A servo measures its output angle with a potentiometer. This piece joins the potentiometer's shaft to the steel output gear.
- In the gear: a hexagonal socket, 4.0 mm across flats and 3 mm deep, open downward.
- On the potentiometer: a ⌀2.4 mm shaft end with two flats, 1.2 mm across, reaching 2.55 mm into the socket.
- The shaft comes up blind from below, after the gear is in place. The piece must then centre the potentiometer, whose screws are tightened last.
- No angular play is allowed at either end, since it would show as an error in position.
- It carries only the potentiometer's friction, through 180°, in gear grease at up to 70 °C.
- 20,000 a year.

Lost motion is the enemy here, and the torque is next to nothing. A small acetal moulding can be squeezed at both joints to remove play without harming the shaft, and grease doesn't affect it.

Outside it is a hexagon 4.08 across flats, so the 4.0 socket grips it by 0.08. A chamfer leads it in. At 2.9 long it stays just inside the socket.

The slot does two things. Once the piece is in the gear, its round ends are only 0.04 larger than the shaft, and these centre the potentiometer. Across the flats it is then 1.34, loose enough to enter, but four small ribs close that to 1.14. The 1.2 blade crushes them by 0.03 on each side and sits without play.

The slot is moulded larger than that. The steel socket doesn't give, so its squeeze of 0.08 closes the slot by roughly as much. In a slot moulded at 2.44 and 1.34, that would use up the 0.04 at the round ends, the ribs would be crushed by about 0.07 on each side, and the shaft would have to be forced in. So the slot is 0.08 larger both ways, 2.52 and 1.42, with 1.22 between the ribs. The mould's core is then corrected until a piece pressed into a 4.0 socket measures 2.44 over the round ends and 1.14 between the ribs.

A flared mouth, 0.25 wider all round, finds the shaft when nobody can see it.

The part in CadQuery (millimetres):

```python
"""Sensor coupler."""

import math

import cadquery as cq

SOCKET_AF = 4
SOCKET_DEPTH = 3
BLADE_D = 2.4
BLADE_T = 1.2
COUPLER_PRESS = 0.08  # closes the slot by about as much, so slot and ribs are moulded wider by it
SLOT_D, SLOT_W, SLOT_LEAD = BLADE_D + 0.04 + COUPLER_PRESS, BLADE_T + 0.14 + COUPLER_PRESS, 0.25  # its round ends centre the sensor before that is screwed fast
CRUSH_R, CRUSH, CRUSH_PITCH = 0.25, 0.03, 1.4  # four ribs in the slot take up the play across the flats


def blade(d, across):
    """A round with two flats: the end of the sensor's shaft, or the slot that takes it."""
    return cq.Sketch().circle(d / 2).rect(2 * d, across, mode="i")


coupler = (
    cq.Workplane("XY")
    .polygon(6, (SOCKET_AF + COUPLER_PRESS) / math.cos(math.pi / 6))
    .extrude(SOCKET_DEPTH - 0.1)
    .faces(">Z")
    .edges()
    .chamfer(0.2)
)
# Slot with its crush ribs, and a lead-in
slot = (
    blade(SLOT_D, SLOT_W)
    .rarray(CRUSH_PITCH, BLADE_T + COUPLER_PRESS + 2 * (CRUSH_R - CRUSH), 2, 2)
    .circle(CRUSH_R, mode="s")
    .reset()
)
lead = blade(SLOT_D + 2 * SLOT_LEAD, SLOT_W + 2 * SLOT_LEAD)
coupler = coupler.cut(cq.Workplane("XY").placeSketch(slot).extrude(SOCKET_DEPTH))
coupler = coupler.cut(cq.Workplane("XY").placeSketch(lead).extrude(3 * SLOT_LEAD, taper=30))

result = coupler
```
